Design the fixed half of the fold joint that carries a spraying drone's arm. All four arms use it: 120,000 a year.

Datum: the middle of the joint face, x outward along the arm, z along the fold pin.
- Frame: flat face at x = -55, M6 threads at y = ±28, z = ±29, and a 46 mm cable opening on the axis. The harness is up to 19 mm thick.
- Fold pin: 10 mm, at x = 0, y = 38, in two flanged bushes 12 mm outside with 1 mm flanges. The arm's fork is 44.2 mm wide inside.
- The open arm bears on x = 0 between 28.5 and 35 mm above and below the axis.
- Latch lever: 6 mm pin at x = -14, y = -43, cheeks 18.6 mm apart. Its heel, 15 mm from the pin, must stop at 50 degrees open.
- The folded arm rests on a flank at y = 38, behind the pin.

Full thrust is 485 N upward, 735 mm out. Outdoors, in spray.

Full thrust bends the joint with 485 x 0.735 = 356 N·m. The arm presses on one ledge about 32 mm from the axis while pin and latch pull near mid-height, so together they take 11 kN. The pin's share is 11 x 43 / 81 = 5.8 kN, and its two bushes see 5,800 / (2 x 12 x 10) = 24 MPa.

A380 is die-cast and powder coated; only the bush and latch-pin bores are reamed, and the knuckle's ends faced. The body is a round tube, 58 mm outside and about 47 mm clear inside for the harness. Two ledges, 40 mm wide, reach 35 mm above and below the axis, because height there lowers the pull.

The knuckle is 42 mm high, which with both flanges leaves 0.2 mm in the fork, and has 4.4 to 5 mm of metal round each bush. Ends left cast and coated couldn't hold that gap: two coats of about 0.07 mm would leave 0.06 mm, and a casting varies by more than that across its parting line. So each end is cast with 0.5 mm of stock, which is faced off after coating to a height of 42 mm, +0/-0.1. The 76 mm square flange is 6 mm thick under the screw heads. At the frame, 383 N·m loads each of the two lower screws with about 2.8 kN. The latch lug is 18 mm high, and a step on it stops the lever's heel. Pockets keep the walls even.

CAD program (FreeCAD, mm):

```python
"""Hinge base."""

import math
import FreeCAD as App
import Part
from FreeCAD import Vector

BASE_LENGTH, BASE_FLANGE, BASE_FLANGE_T = 55, 76, 6
BASE_SCREWS = [(y, z) for y in (-28, 28) for z in (-29, 29)]
PIN_Y, PIN_D = 38, 10
KNUCKLE_R = 11
KNUCKLE_H = 21
KNUCKLE_STOCK = 0.5  # on each end of the casting
FORK_H = 35
SLEEVE_D = 57
LEVER_PIVOT = (-14, -43)
LATCH_H = 9
LATCH_PIN_D = 6
X = Vector(1, 0, 0)
Z = Vector(0, 0, 1)
BOTH = (1, -1)


def slope(angle):
    return math.tan(math.radians(angle))


def outline(points, r=0, z=0, inset=0):
    """A polygon with round corners; a third number on a point is that corner's own radius.

    It lies at height z, with every side moved in by inset.
    """
    if sum(a[0] * b[1] - b[0] * a[1] for a, b in zip(points, [*points[1:], points[0]])) < 0:
        points = points[::-1]
    corners = []
    for i, p in enumerate(points):
        before, after = points[i - 1], points[(i + 1) % len(points)]
        u = Vector(p[0] - before[0], p[1] - before[1], 0).normalize()
        v = Vector(after[0] - p[0], after[1] - p[1], 0).normalize()
        n = Vector(-u.y - v.y, u.x + v.x, 0)  # into the polygon
        corner = Vector(p[0], p[1], z) + n * (inset / (1 + u.dot(v)))
        radius = p[2] if len(p) > 2 else r
        if radius:
            radius += -inset if u.cross(v).z > 0 else inset
            half = u.getAngle(v) / 2
            t = radius * math.tan(half)
            middle = corner + (v - u).normalize() * (radius / math.cos(half) - radius)
            corners.append((corner - u * t, middle, corner + v * t))
        else:
            corners.append((corner,))
    edges = []
    for i, c in enumerate(corners):
        if len(c) == 3:
            edges.append(Part.Arc(*c).toShape())
        edges.append(Part.LineSegment(c[-1], corners[(i + 1) % len(corners)][0]).toShape())
    return Part.Wire(edges)


def rect(x0, x1, y0, y1):
    return [(x0, y0), (x1, y0), (x1, y1), (x0, y1)]


def pad(points, depth, draft, r=0, z=0, both=False):
    """An extrusion from height z that narrows by its draft."""
    start = outline(points, r, z)
    end = outline(points, r, z + depth, abs(depth) * slope(draft))
    solid = Part.makeLoft([start, end], True, True)
    if both:
        solid = solid.fuse(solid.mirror(Vector(0, 0, 0), Z)).removeSplitter()
    return solid


def peg(at, way, d, depth, draft=0):
    """A round boss, or the pin of a cored hole, that narrows by its draft along way."""
    if draft:
        return Part.makeCone(d / 2, d / 2 - depth * slope(draft), depth, Vector(*at), way)
    return Part.makeCylinder(d / 2, depth, Vector(*at), way)


BASE_WAIST = -14

back, seat = -BASE_LENGTH, BASE_FLANGE_T - BASE_LENGTH

flange = Part.makeBox(10, BASE_FLANGE, BASE_FLANGE, Vector(back, -BASE_FLANGE / 2, -BASE_FLANGE / 2))
flange = flange.makeFillet(9, [e for e in flange.Edges if abs(e.Length - 10) < 1e-6])
flange = flange.common(pad(rect(back - 5, seat + 1.5, -BASE_FLANGE / 2 + 0.05, BASE_FLANGE / 2 - 0.05), 40, 1.5, both=True))

# the root bears on these two ledges, far from the pin's pull
fork = pad(rect(seat, 2, -20, 20), FORK_H, 1.5, both=True)
fork = fork.cut(Part.makeBox(5, 50, 80, Vector(0, -25, -40)))
for s in BOTH:
    fork = fork.cut(pad(rect(seat - 8, -6.5, -14.5, 14.5), -s * 14, 2, r=6, z=s * FORK_H))

base = flange.fuse(fork).removeSplitter()
base = base.fuse(peg((seat, 0, 0), X, SLEEVE_D + 1, -seat)).removeSplitter()
for s in BOTH:
    base = base.fuse(peg((0, PIN_Y, 0), Z * s, 2 * KNUCKLE_R, KNUCKLE_H + KNUCKLE_STOCK, 1.5))
base = base.fuse(pad([(-0.5, 15), (-0.5, PIN_Y), (-30, PIN_Y), (seat, PIN_Y - 2), (seat, 15)], KNUCKLE_H - 0.5, 1, both=True)).removeSplitter()
# its step stops the open lever's heel; the draft opens the step's inner corner into a cone
base = base.fuse(pad([(-6, -22), (-6, -51, 7), (-21, -51, 7), (-23.5, -42.7, 0.01), (-29, -42.7), (-38, -22)], LATCH_H, 2, both=True)).removeSplitter()

bore = Part.makePolygon([Vector(x, 0, r) for r, x in [(0, back - 1), (24.5, back - 1), (23.3, BASE_WAIST), (23.8, 1), (0, 1), (0, back - 1)]])
base = base.cut(Part.Face(bore).revolve(Vector(0, 0, 0), X, 360))
for y, z in BASE_SCREWS:
    base = base.cut(peg((seat, y, z), X, 12, 3, -3))
    base = base.cut(peg((back, y, z), X, 7.2, BASE_FLANGE_T, 3))
for s in BOTH:
    base = base.cut(pad([(seat + 1.6, 26), (-3, 26), (-9.5, PIN_Y - 5.5), (seat + 1.6, PIN_Y - 6.5)], -s * (KNUCKLE_H - 2), 2, r=1.8, z=s * KNUCKLE_H))
    base = base.cut(pad([(-30, -29.5), (-9.5, -29.5), (-9.5, -37.5), (-26.5, -37.5)], -s * (LATCH_H - 2), 3, r=1.5, z=s * LATCH_H))
for s in BOTH:  # faced after coating, to 42 mm +0/-0.1 over both ends: the fork leaves only 0.2 mm
    base = base.cut(peg((0, PIN_Y, s * KNUCKLE_H), Z * s, 2 * KNUCKLE_R + 2, 2 * KNUCKLE_STOCK))

# reamed holes for the hinge pin and the lever's pin
base = base.cut(peg((0, PIN_Y, KNUCKLE_H + 1), Z * -1, PIN_D + 2, 2 * KNUCKLE_H + 3))
base = base.cut(peg((*LEVER_PIVOT, LATCH_H + 1), Z * -1, LATCH_PIN_D + 0.05, 2 * LATCH_H + 3))

result = base.removeSplitter()
Part.show(result)
```
